- One slanting side wall of a small mirrored stage, left or right. It carries a glass mirror, 72 × 92 mm and 18 g, glued to its face.
- Datum: the lower corner of the face, where it meets the back wall.
- The back wall is 4 mm thick and meets the face at an inside angle of 124°. The joint should look the same from both sides.
- The face runs 89.4 mm from there to a post, whose bevelled edge lies square across the wing's end.
- The deck is below, and a cornice 115 mm above it. Both have holes for 2 mm pins, 12 mm long and sunk half their length, at 14.7 and 74.7 mm from the datum and 2 mm behind the face.
- Rooms between 30 and 60 % humidity.
- 200 a year.

A solid board would swell and shrink under a pane that does not. Plywood stays still, so the mirror can be glued straight on.

The wing is 4 mm thick like the back wall. With equal thicknesses the joint closes when each edge is mitred by half of the 56° turn, so 28°. The other edge stays square, because the post is bevelled to meet it.

The pin holes are 2.05 mm wide and 6.5 mm deep, which leaves room for glue and half a millimetre below each pin. They lie 30 mm either side of the middle, alike at top and bottom. So the same piece turned on its head makes the opposite wing, and one saw setting and one drilling jig do for both.

CAD program (FreeCAD, mm):

```python
"""Wing, as it stands on the right. Its face lies on z = 0 with the origin in the middle, y up; the brief's datum is the corner at x = -44.7, y = -57.5."""

import FreeCAD as App
import Part
from FreeCAD import Vector
from math import cos, radians, tan

GLUE = 0.05
BACK_HALF = 62
WING_ANGLE = 56
POST_X = 112
PANEL = 4
PANEL_H = 115
WING_L = (POST_X - BACK_HALF) / cos(radians(WING_ANGLE))
DOWEL_D = 2
DOWEL_L = 12
WING_DOWEL = 30

DOWEL_HOLE, DOWEL_DEPTH = DOWEL_D + GLUE, DOWEL_L / 2 + 0.5
MITRE = tan(radians(WING_ANGLE / 2))
length = WING_L
mitres = (MITRE, 0)
dowel = WING_DOWEL

points = [
    (-length / 2, 0),
    (-length / 2 - mitres[0] * PANEL, -PANEL),
    (length / 2 + mitres[1] * PANEL, -PANEL),
    (length / 2, 0),
]
profile = Part.makePolygon([Vector(x, -PANEL_H / 2, z) for x, z in points + points[:1]])
board = Part.Face(profile).extrude(Vector(0, PANEL_H, 0))

holes = [
    Part.makeCylinder(DOWEL_HOLE / 2, DOWEL_DEPTH, Vector(x, s * PANEL_H / 2, -PANEL / 2), Vector(0, -s, 0))
    for x in (-dowel, dowel)
    for s in (-1, 1)
]
board = board.cut(holes)

result = board
Part.show(result)
```
